Design the shelf for two battery packs in a drone's nose. Each pack is 200 x 85 x 110 mm and weighs 4.5 kg; they lie side by side with 0.5 mm between them, lengthwise in the aircraft. The shelf spans 246 mm between two frames. It is bonded to two 4 mm rails that run the same way, 45 mm either side of the centre. Two straps, 25 mm wide and 1.5 mm thick, run round both packs and under the shelf, centred 50 and 150 mm behind the nose frame; they cross the rails in notches 29 mm wide and 3 mm deep. A stop for the packs' rear ends, 160 mm wide, 14 mm long and 6 mm high, is bonded on top, with its front face 201 mm behind the nose frame. At 3.8 g the packs press with 335 N. The shelf should be light, and 100 are made a year.

Each pack's middle lies 42.75 mm from the centre and its rail at 45 mm, so the packs almost balance on the rails and the shelf bends little. A 2 mm sheet is therefore enough. I choose phenolic laminate, which is stiff, smooth under the packs and takes epoxy, routed to shape with a 3 mm cutter.

The sheet is 246 x 192 mm. Its straps pass through slots 31 x 4 mm, centred 86.5 mm from the middle, right beside the packs' outer faces, so that they pull straight down. Outside the slots 7.5 mm of sheet remains.

Nine windows of 60 x 26 mm take out about 30% of the weight. They stand in three rows, which leaves a solid land 40 mm wide over each rail, so no window cuts into the rails' glue joint. The three rear windows do run under the stop, and leave 82 of its 160 mm to glue, or 82 x 14 = 1,148 mm². Even if the packs pushed aft with the full 335 N, that is 0.3 N/mm² in shear, which epoxy carries easily.

The part in FreeCAD (millimetres):

```python
"""Battery tray. x runs aft from the aircraft's nose, and the nose frame's rear face is at x = 232; y = 0 is the centre, and the tray's underside is at z = 172."""

import FreeCAD as App
import Part
from FreeCAD import Vector

BOND = 0.08
PLY = 4
NOSE_FRAME_X = 228
FRONT_FRAME_X = 478
TRAY_Z = 172
STRAP_X = (282, 382)
STRAP = (25, 1.5)
BATTERY = (200, 85, 110)


def oblong(width, height, radius, at=(0, 0)):
    x, y = at
    box = Part.makeBox(width, height, 2, Vector(x - width / 2, y - height / 2, TRAY_Z))
    return box.makeFillet(radius, [e for e in box.Edges if e.BoundBox.ZLength > 1])


def slot(width, height, at=(0, 0)):
    x, y = at
    r = height / 2
    a = width / 2 - r
    p1 = Vector(x - a, y - r, TRAY_Z)
    p2 = Vector(x + a, y - r, TRAY_Z)
    p3 = Vector(x + a, y + r, TRAY_Z)
    p4 = Vector(x - a, y + r, TRAY_Z)
    wire = Part.Wire([
        Part.LineSegment(p1, p2).toShape(),
        Part.Arc(p2, Vector(x + a + r, y, TRAY_Z), p3).toShape(),
        Part.LineSegment(p3, p4).toShape(),
        Part.Arc(p4, Vector(x - a - r, y, TRAY_Z), p1).toShape(),
    ])
    return Part.Face(wire).extrude(Vector(0, 0, 2))


x0, x1 = NOSE_FRAME_X + PLY + BOND, FRONT_FRAME_X - BOND
tray = oblong(x1 - x0, 192, 4, ((x0 + x1) / 2, 0))
slots = [slot(STRAP[0] + 6, 4, (x, way * (BATTERY[1] + 1.5))) for x in STRAP_X for way in (-1, 1)]
windows = [oblong(60, 26, 6, ((x0 + x1) / 2 + i * 76, j * 66)) for i in (-1, 0, 1) for j in (-1, 0, 1)]

result = tray.cut(slots + windows)
Part.show(result)
```
